Inside the plastic hub of a fan motor, a ring magnet with four poles needs a magnetic return path and a firm holder. The magnet is 33.94 mm outside, 30 mm inside and 11 mm high; from its lower end, the hub's flat inner top lies 13.7 mm up and the wound stator reaches 9.7 mm. Seven ribs in the hub touch a circle of 35.52 mm, a boss on the axis widens to 7.8 mm at the hub's top, and the yearly need is 200,000 for dry household use.

The return path must be of steel, and a deep-drawn cup gives it without a seam. I draw it from 0.8 mm DC01, pierce it after drawing, and zinc plate it against rust.

The outside is 35.6 mm, 0.08 mm tight in the hub's ribs. The inside is 34.0 mm, which leaves 0.03 mm a side for glue round the magnet.

The cup is 13.7 mm high, so its top seats on the hub. The inner bend is 1.9 mm, more than twice the sheet thickness. The cup draws in one step, since its blank of about 54 mm is only 1.6 times as wide as the 34 mm punch, and DC01 bears about 1.8. Below the bend exactly 11 mm of straight wall is left, the full height of the magnet.

A 22 mm hole in the top clears the boss.

CAD program (CadQuery, mm):

```python
"""Rotor shell."""

import cadquery as cq

LAMINATIONS = 12
LAMINATION_T = 0.5
STACK_Z = 8
STACK_H = LAMINATIONS * LAMINATION_T
HUB_TOP = 23
HUB_T = 2
MAGNET_D = 34
MAGNET_H = 11
MAGNET_OFFSET = 1.8
MAGNET_Z = STACK_Z + (STACK_H - MAGNET_H) / 2 + MAGNET_OFFSET
SHELL_T, SHELL_BEND, SHELL_HOLE_D = 0.8, 1.9, 22
SHELL_R, SHELL_H = MAGNET_D / 2 + SHELL_T, HUB_TOP - HUB_T - MAGNET_Z


def shell_cup(r, top, bend):
    """A solid cup from the shell's rim up to top."""
    return cq.Workplane("XY").circle(r).extrude(top).faces(">Z").edges().fillet(bend)


result = (
    shell_cup(SHELL_R, SHELL_H, SHELL_BEND + SHELL_T)
    .cut(shell_cup(SHELL_R - SHELL_T, SHELL_H - SHELL_T, SHELL_BEND))
    .faces(">Z")
    .workplane(origin=(0, 0, 0))
    .hole(SHELL_HOLE_D)
)
```
